This part is the frame of a clamp that hangs a lamp's drop tube beside a studio grid pipe. Datum: where the tube's axis meets the lock stud's; x toward the pipe, y up.

- Hook over horizontal pipes of 25 to 55 mm; a 50 mm pipe's centre lies at (65, 14).
- The closing axis passes through that centre, its foot leaning 12° outward. Guide a 16 mm square bar on it.
- The open jaw rests 72 mm below the pipe's centre. Its straight rear edge, 28.6 mm behind the axis, must not turn.
- Hold a 10 mm wide pawl on a 5 × 24 mm dowel, 17.5 mm behind the axis and 91 mm down it, and its 4.5 × 16 mm spring, which runs up and back from 8.1 mm above the dowel, 48° off the axis. The pawl's nose meets the bar 11 mm above the dowel; pressed, the pawl stops against the frame after 12°.
- Pass 25 to 35 mm vertical tubes and horizontal ones of 16 to 30 mm. An M10 stud with a 28 mm pad locks either from behind.
- Take a safety cable.
- Loads: jaw 4.4 kN, dowel 6.1 kN, bar on the guide's front 4.2 kN, tube 490 N, stud 4.1 kN when tightened with 5 N·m.
- Light, dull black; 3,000 a year.

So many interfaces in one light part call for a casting: A356, gravity die cast, T6 treated and powder coated. It parts on the middle plane with 2° of draft. A sand core forms the tube channel, which is deeper at the top to take the retracted pad.

The hook is a 120° V square to the closing axis, with an R10 root, so even a 25 mm pipe sits on both flanks. V and spine are milled; the spine lies 0.4 mm behind the jaw's edge and stops it turning.

The guide is 16.3 mm square and 29.5 mm long. The hook blocks a broach, so it is milled, with R3 reliefs in the corners. Its front wall falls back 8° over the top 8 mm, so the bar bears opposite the pawl's nose and not on the rim.

The dowel has 6.8 mm cheeks. The stud gets 16 mm of thread in a rear boss. Tubes seat in a 90° V, cross tubes in a shallower one.

CAD program (FreeCAD, mm):

```python
"""Body."""

import FreeCAD as App
import Part
from FreeCAD import Vector
from math import atan2, cos, degrees, radians, sin, tan

PIPE_D = 50
TUBE_D = 35
DRAFT, EDGE_R, BLEND_R = 2, 2.5, 3
PIPE_X, PIPE_Y = 65, 14
LEAN = 12  # of the closing axis, which runs through the pipe's centre; u is across it, w along it
BLOCK_W, BLOCK_CORNER_R, FRONT_X, REAR_X, WAIST_X, BOTTOM_Y = 51, 8, 28, -45, -28, -62
BLOCK = [(FRONT_X, BOTTOM_Y), (FRONT_X, 62), (REAR_X, 47, 18), (REAR_X, -19, 10), (WAIST_X, -32, 8), (WAIST_X, BOTTOM_Y, 11)]
CHANNEL_W, CHANNEL_R, SEAT_SLOPE = 41.5, 4, 45  # V-seat for the tube
CHANNEL_REAR_X, CHANNEL_WAIST_X = REAR_X + 5, WAIST_X + 5
RELIEF_X, RELIEF_RAMP, RELIEFS = 22.5, 20, [(BOTTOM_Y, -2), (2, 54)]  # the seat is left at both ends and opposite the pad
CROSS_R, CROSS_X = 17, -7.5  # the cross hole narrows to a V-seat at the front
CROSS_HOLE = [(CROSS_X - CROSS_R, -CROSS_R, CROSS_R - 0.5), (-1, -CROSS_R, 14), (7.5, -11.5, 3), (12.5, 0, 6), (7.5, 11.5, 3), (-1, CROSS_R, 14), (CROSS_X - CROSS_R, CROSS_R, CROSS_R - 0.5)]
HOOK_SLOPE, HOOK_R, HOOK_STOCK = 30, 10, 2  # a V square to the closing axis, which centres every pipe on it
FLANK_END, THROAT_R = -17, 8.5  # behind the V the throat is relieved for the jaw's rear leg
LIP_U, LIP_SLOPE, HOOK_REACH = 20.5, 54, 28.5  # the lip keeps the open clamp on the pipe
BACK_SLOPE, BACK_R, HOOK_T, HOOK_TAPER = 40, 29, 10, 8
RIB_W = 9
RIB = [(16, 34), (40, 34), (65, 47), (93, 29), (95.5, 33), (88.5, 60.5, 25), (16, 58)]
ARM_W, ARM_EDGE_R, BOSS_TOP, BOSS_BOTTOM = 32, 2, -72, -101.5
SPINE_U, SPINE_R, SPINE_STOCK = -29, 14, 1.6  # milled flat, as it keeps the jaw square to the pipe
LOOP_W, LOOP_T, LOOP_X, LOOP_Y, LOOP_R = 12, 8, -54.5, -60.5, 29  # safety cable loop
LOCK_BOSS_X = -56
LOCK_BOSS = [(REAR_X + 2, 0), (REAR_X + 2, 17), (REAR_X - 0.5, 11.5, 7), (LOCK_BOSS_X + 0.5, 9, 2), (LOCK_BOSS_X + 0.15, 2.7), (LOCK_BOSS_X + 0.15, 0)]  # flat in the middle, where the stud's hole is drilled
GUIDE_W = 16.3  # square, with play for the bar
CORNER_FRONT, CORNER_REAR = 6, 8  # the cutter runs into the guide's corners: aslant at the front, sideways at the rear
FLARE_L, FLARE_SLOPE, FLARE_R = 8, 8, 5  # the guide's front wall falls back at the top, so that the bar bears opposite the pawl and not on the rim
PIVOT_U, PIVOT_W, PIVOT_L, RECESS_R, RECESS_EDGE_R = -17.5, -91, 24, 7, 1
PIVOT_HOLE = 4.98
SLOT_W, SLOT_REAR, SLOT_R, SLOT_STEP = 10.4, -29.5, 3, -94
SLEEVE_W = 16
TOOTH_FLANK = 35
RELEASE = 12
NOSE_Y = 11
NOSE_FACE = 1.7
NOSE_BITE = 1
NOSE_X = -PIVOT_U - SLEEVE_W / 2 + NOSE_BITE
SPRING_ANGLE = 138
SPRING_ARM = 6
SPRING_SEAT = 5.5
POCKET_D = 5
SPRING_L = 16
STUD_D = 10
APEX_W = PIPE_D / 2 / cos(radians(HOOK_SLOPE))
ROOF_W, LIP_W = (APEX_W - abs(u) * tan(radians(HOOK_SLOPE)) for u in (FLANK_END, LIP_U))
HOOK_SEAT = [(FLANK_END, ROOF_W, 5), (0, APEX_W, HOOK_R), (LIP_U, LIP_W, HOOK_R)]
SEAT_X = TUBE_D / 2 / cos(radians(SEAT_SLOPE))
FLANK_RISE = tan(radians(TOOTH_FLANK))
BROW = (NOSE_X - NOSE_FACE, NOSE_Y + NOSE_FACE * FLANK_RISE)
SLOT_ROOF = PIVOT_W + BROW[0] * sin(radians(RELEASE)) + BROW[1] * cos(radians(RELEASE))  # stops the pressed pawl
FLARE_U = GUIDE_W / 2 + FLARE_L * tan(radians(FLARE_SLOPE)) - FLARE_R
ORIGIN, X_AXIS, Y_AXIS, Z_AXIS = Vector(0, 0, 0), Vector(1, 0, 0), Vector(0, 1, 0), Vector(0, 0, 1)
SCREW_AXIS = App.Placement(Vector(PIPE_X, PIPE_Y, 0), App.Rotation(LEAN, 0, -90))  # x is u, z is w
PAWL_AT = App.Placement(Vector(PIPE_X, PIPE_Y, 0), App.Rotation(Z_AXIS, LEAN)).multiply(
    App.Placement(Vector(PIVOT_U, PIVOT_W, 0), App.Rotation()))
SPRING_AT = App.Placement(ORIGIN, App.Rotation(Z_AXIS, SPRING_ANGLE))


def lean(u, w, *radius):
    """A corner of the body, given across and along the closing axis."""
    a = radians(LEAN)
    return (PIPE_X + u * cos(a) - w * sin(a), PIPE_Y + u * sin(a) + w * cos(a), *radius)


def hook_back(x, *radius):
    """A corner of the hook's back, at x from the pipe's centre."""
    a = radians(BACK_SLOPE)
    return (PIPE_X + x, PIPE_Y + (PIPE_D / 2 + HOOK_T) / cos(a) - abs(x) * tan(a), *radius)


def lip(u):
    return LIP_W - (u - LIP_U) * tan(radians(LIP_SLOPE))


def directions(corners):
    """Each corner with the directions of the sides that lead to it and from it."""
    points = [Vector(c[0], c[1], 0) for c in corners]
    for i, point in enumerate(points):
        following = points[(i + 1) % len(points)]
        yield point, (point - points[i - 1]).normalize(), (following - point).normalize()


def roundings(corners):
    """The start, end and centre of each corner's arc; all three are the corner itself if it is sharp."""
    arcs = []
    for corner, (point, to, away) in zip(corners, directions(corners)):
        radius = corner[2] if len(corner) > 2 else 0
        half = (to * -1).getAngle(away) / 2
        setback = radius / tan(half)
        arcs.append((point - to * setback, point + away * setback, point + (away - to).normalize() * (radius / sin(half))))
    return arcs


def outline(corners):
    """A closed wire from corners (x, y) or (x, y, radius)."""
    arcs = roundings(corners)
    edges = []
    for i, (corner, (start, end, centre)) in enumerate(zip(corners, arcs)):
        if len(corner) > 2:
            middle = centre + (Vector(corner[0], corner[1], 0) - centre).normalize() * corner[2]
            edges.append(Part.Arc(start, middle, end).toShape())
        edges.append(Part.LineSegment(end, arcs[(i + 1) % len(arcs)][0]).toShape())
    return Part.Wire(edges)


def filled(shell):
    """The solid in a closed shell, with the shell's faces turned outwards."""
    if shell.Volume < 0:
        shell.reverse()
    return Part.makeSolid(shell)


def drafted(corners, height, angle=DRAFT):
    """A counter-clockwise outline raised from the parting, with draft: flat sides and conical corners."""
    inset = height * tan(radians(angle))
    top = []
    for corner, (point, to, away) in zip(corners, directions(corners)):
        turn = to.cross(away).z
        moved = point + (away - to) * (inset / turn)
        top.append((moved.x, moved.y, *(r - inset if turn > 0 else r + inset for r in corner[2:])))

    rise = Vector(0, 0, height)
    low, high = roundings(corners), roundings(top)
    faces = [Part.Face(outline(corners)), Part.Face(outline(top)).translated(rise)]
    for i, corner in enumerate(corners):
        following = (i + 1) % len(corners)
        side = [low[i][1], low[following][0], high[following][0] + rise, high[i][1] + rise]
        faces.append(Part.Face(Part.makePolygon(side, True)))
        if len(corner) > 2:
            start, end, centre = low[i]
            first, last = start - centre, end - centre
            if first.cross(last).z < 0:
                first, last = last, first
            cone = Part.makeCone(corner[2], top[i][2], height, ORIGIN, Z_AXIS, degrees(first.getAngle(last)))
            cone = cone.rotated(ORIGIN, Z_AXIS, degrees(atan2(first.y, first.x))).translated(centre)
            faces += [f for f in cone.Faces if isinstance(f.Surface, Part.Cone)]
    skin = Part.Compound(faces)
    skin.sewShape()
    return filled(skin.Shells[0])


def edges_of(part):
    """The part's edges, without those that are shrunk to a point."""
    return [e for e in part.Edges if not e.Degenerated]


def fillet_near(part, radius, *points):
    """Fillets the edges nearest to the points."""
    edges = [min(edges_of(part), key=lambda e: e.distToShape(Part.Vertex(*p))[0]) for p in points]
    return part.makeFillet(radius, edges)


def blend(part, piece, radius):
    """Adds a piece to the half casting and fillets the seam."""
    before = Part.Compound(edges_of(part) + edges_of(piece))

    def on_seam(edge):
        middle = edge.valueAt((edge.FirstParameter + edge.LastParameter) / 2)
        return middle.z > 0.01 and Part.Vertex(middle).distToShape(before)[0] > 0.001

    joined = part.fuse(piece).removeSplitter()
    return joined.makeFillet(radius, [e for e in edges_of(joined) if on_seam(e)])


def with_mirror_image(half):
    """Both halves, joined at the parting."""
    return half.fuse(half.mirror(ORIGIN, Z_AXIS)).removeSplitter()


def placed(shape, placement):
    shape.Placement = placement.multiply(shape.Placement)
    return shape


def half_hook():
    seat = [lean(u, w - HOOK_STOCK, r) for u, w, r in [(FLANK_END - 7, ROOF_W, THROAT_R), *HOOK_SEAT, (HOOK_REACH, lip(HOOK_REACH), 3)]]
    inside = [(16, -6), (FRONT_X - 1, -1, 8), *seat]
    outside = [hook_back(HOOK_REACH + 6, 4), hook_back(0, BACK_R), (35, 38, 10), (21, 52), (16, 52)]
    slope = Part.makeBox(300, 300, BLOCK_W, Vector(-150, -150, 0))
    slope = slope.rotated(ORIGIN, Y_AXIS, HOOK_TAPER).translated(Vector(16, 0, BLOCK_W / 2))
    hook = drafted(inside + outside, BLOCK_W / 2).cut(slope)
    hook = fillet_near(hook, EDGE_R, (*hook_back(0), BLOCK_W / 2))
    rib = fillet_near(drafted(RIB, RIB_W / 2), 2, (PIPE_X, 60, RIB_W / 2))
    return blend(hook, rib, BLEND_R + 1)


def half_arm():
    nose, spine = ARM_W / 2, SPINE_U + SPINE_STOCK
    arm = drafted([(12, BOTTOM_Y + 5), (40, -66, 25), lean(-33.5, -94, 4), lean(-25, BOSS_BOTTOM, 14), lean(nose, BOSS_BOTTOM), lean(nose, BOSS_TOP),
                   lean(spine, BOSS_TOP, SPINE_R), lean(spine, 24, 4), (12, 30)], ARM_W / 2)
    arm = fillet_near(arm, ARM_W / 2 - 1, (*lean(nose, PIVOT_W), ARM_W / 2))
    arm = fillet_near(arm, ARM_EDGE_R, (*lean(spine, -30), ARM_W / 2), (*lean(-10, BOSS_BOTTOM), ARM_W / 2))
    recess = [lean(PIVOT_U - RECESS_R - 14, BOSS_BOTTOM - 2), lean(PIVOT_U + RECESS_R, BOSS_BOTTOM - 2), lean(PIVOT_U + RECESS_R, PIVOT_W + RECESS_R, 6),
              lean(PIVOT_U - RECESS_R + 1, PIVOT_W + RECESS_R, 6), lean(PIVOT_U - RECESS_R, PIVOT_W - 4, 4), lean(PIVOT_U - RECESS_R - 14, PIVOT_W - 4)]
    pocket = drafted(recess, ARM_W / 2, -4 * DRAFT).translated(Vector(0, 0, PIVOT_L / 2))
    floor = min(pocket.Faces, key=lambda f: f.CenterOfMass.z)
    pocket = pocket.makeFillet(ARM_EDGE_R, [e for e in floor.Edges if e.Length < 12])
    arm = arm.cut(pocket)
    return fillet_near(arm, RECESS_EDGE_R, (*lean(PIVOT_U, PIVOT_W + RECESS_R), ARM_W / 2))


def half_loop():
    loop = drafted([(-15, 0), (LOOP_X, 0), (LOOP_X, LOOP_Y, LOOP_R), (-15, LOOP_Y)], LOOP_W / 2)
    eye = [(LOOP_X + LOOP_T, -17, 2), (LOOP_X + LOOP_T, -42, LOOP_R - LOOP_T), (-34, LOOP_Y + LOOP_T, 7), (-20, -38, 2), (-20, -30, 2)]
    loop = loop.cut(drafted(eye, LOOP_W / 2, -DRAFT))
    top = max(loop.Faces, key=lambda f: f.CenterOfMass.z)
    return loop.makeFillet(1.8, top.Edges)


def body_outside():
    """What the two die halves form."""
    boss = filled(Part.Face(outline(LOCK_BOSS[::-1])).revolve(ORIGIN, X_AXIS, 180).Shells[0])
    half = drafted(BLOCK, BLOCK_W / 2)
    half = fillet_near(half, BLOCK_CORNER_R, (FRONT_X, 0, BLOCK_W / 2))
    half = fillet_near(half, EDGE_R, (REAR_X, 0, BLOCK_W / 2))
    for piece, radius in (half_arm(), BLEND_R), (half_hook(), 2), (half_loop(), BLEND_R), (boss, 2):
        half = blend(half, piece, radius)
    half = half.cut(drafted(CROSS_HOLE, BLOCK_W, -DRAFT))
    return with_mirror_image(half)


def channel(reach=85):
    """The tube's channel: deep at the top, for the pad."""
    side = [(FRONT_X, -reach), (FRONT_X, reach), (CHANNEL_REAR_X, reach), (CHANNEL_REAR_X, -17.5, 4), (CHANNEL_WAIST_X, -30, 12), (CHANNEL_WAIST_X, -reach)]
    room = fillet_near(drafted(side, CHANNEL_W / 2), EDGE_R, (CHANNEL_REAR_X, 20, CHANNEL_W / 2))
    room = with_mirror_image(room)
    corner = SEAT_X - CHANNEL_W / 2 * tan(radians(SEAT_SLOPE))
    plan = [(REAR_X, -CHANNEL_W / 2), (corner, -CHANNEL_W / 2, CHANNEL_R), (SEAT_X, 0, 2 * CHANNEL_R), (corner, CHANNEL_W / 2, CHANNEL_R), (REAR_X, CHANNEL_W / 2)]
    section = Part.Face(outline(plan)).rotated(ORIGIN, X_AXIS, 90).translated(Vector(0, -reach, 0))
    room = room.common(section.extrude(Vector(0, 2 * reach, 0))).removeSplitter()
    for low, high in RELIEFS:
        relief = drafted([(0, low), (RELIEF_X, low + RELIEF_RAMP, 8), (RELIEF_X, high - RELIEF_RAMP, 8), (0, high)], CHANNEL_W / 2)
        relief = fillet_near(relief, CHANNEL_R, (FRONT_X, (low + high) / 2, CHANNEL_W / 2))
        room = room.fuse(with_mirror_image(relief)).removeSplitter()
    return room


def throat():
    """What is milled to size: the spine, and the hook's V and lip."""
    mouth, floor = HOOK_REACH + 15, BOSS_TOP + SPINE_STOCK / 2
    corners = [(SPINE_U, floor, SPINE_R), (SPINE_U, ROOF_W, THROAT_R), *HOOK_SEAT, (mouth, lip(mouth)), (mouth, floor)]
    profile = Part.Face(outline([lean(*corner) for corner in corners]))
    return profile.translated(Vector(0, 0, -BLOCK_W)).extrude(Vector(0, 0, 2 * BLOCK_W))


body = body_outside().cut(channel()).cut(throat())

underside = BOSS_BOTTOM - 1
guide_l = BOSS_TOP - BOSS_BOTTOM + 2
guide = Part.makeBox(GUIDE_W, GUIDE_W, guide_l, Vector(-GUIDE_W / 2, -GUIDE_W / 2, underside))
guide = guide.multiFuse([
    Part.makeCylinder(SLOT_R, guide_l, Vector(u, side * v, underside))
    for side in (1, -1)
    for u, v in ((CORNER_FRONT, CORNER_FRONT), (SLOT_R - GUIDE_W / 2, CORNER_REAR))
])
body = body.cut(placed(guide, SCREW_AXIS))

flare_w = SLEEVE_W / 2 - FLARE_R
flare_bottom = BOSS_TOP - FLARE_L - 1
flare_bottom_r = FLARE_R - (FLARE_L + 1) * tan(radians(FLARE_SLOPE))
flare_end = Part.makeCone(flare_bottom_r, FLARE_R, FLARE_L + 1, Vector(FLARE_U, flare_w, flare_bottom), Z_AXIS, 180)
flare_middle = Part.Face(Part.makePolygon([
    Vector(FLARE_U - flare_bottom_r, -flare_w, flare_bottom),
    Vector(FLARE_U + flare_bottom_r, -flare_w, flare_bottom),
    Vector(FLARE_U + FLARE_R, -flare_w, BOSS_TOP),
    Vector(FLARE_U - FLARE_R, -flare_w, BOSS_TOP),
], True)).extrude(Vector(0, 2 * flare_w, 0))
flare = flare_middle.multiFuse([flare_end, flare_end.mirror(ORIGIN, Y_AXIS)]).removeSplitter()
body = body.cut(placed(flare, SCREW_AXIS))

for rear, roof in (SLOT_REAR, SLOT_ROOF), (SLOT_REAR - 10, SLOT_STEP):
    slot = Part.Face(outline([(rear, -SLOT_W / 2, SLOT_R), (0, -SLOT_W / 2, SLOT_R), (0, SLOT_W / 2, SLOT_R), (rear, SLOT_W / 2, SLOT_R)]))
    slot = slot.translated(Vector(0, 0, underside)).extrude(Vector(0, 0, roof - underside))
    body = body.cut(placed(slot, SCREW_AXIS))

pivot = Part.makeCylinder(PIVOT_HOLE / 2, ARM_W, Vector(0, 0, -ARM_W / 2))
body = body.cut(placed(pivot, PAWL_AT))

spring = Part.makeCylinder(POCKET_D / 2, SPRING_L, Vector(SPRING_SEAT, -SPRING_ARM, 0), X_AXIS)
body = body.cut(placed(spring, PAWL_AT.multiply(SPRING_AT)))

stud = Part.makeCylinder(STUD_D / 2, 20, Vector(CHANNEL_REAR_X + 1, 0, 0), Vector(-1, 0, 0))
body = body.cut(stud)

result = body.removeSplitter()
Part.show(result)
```
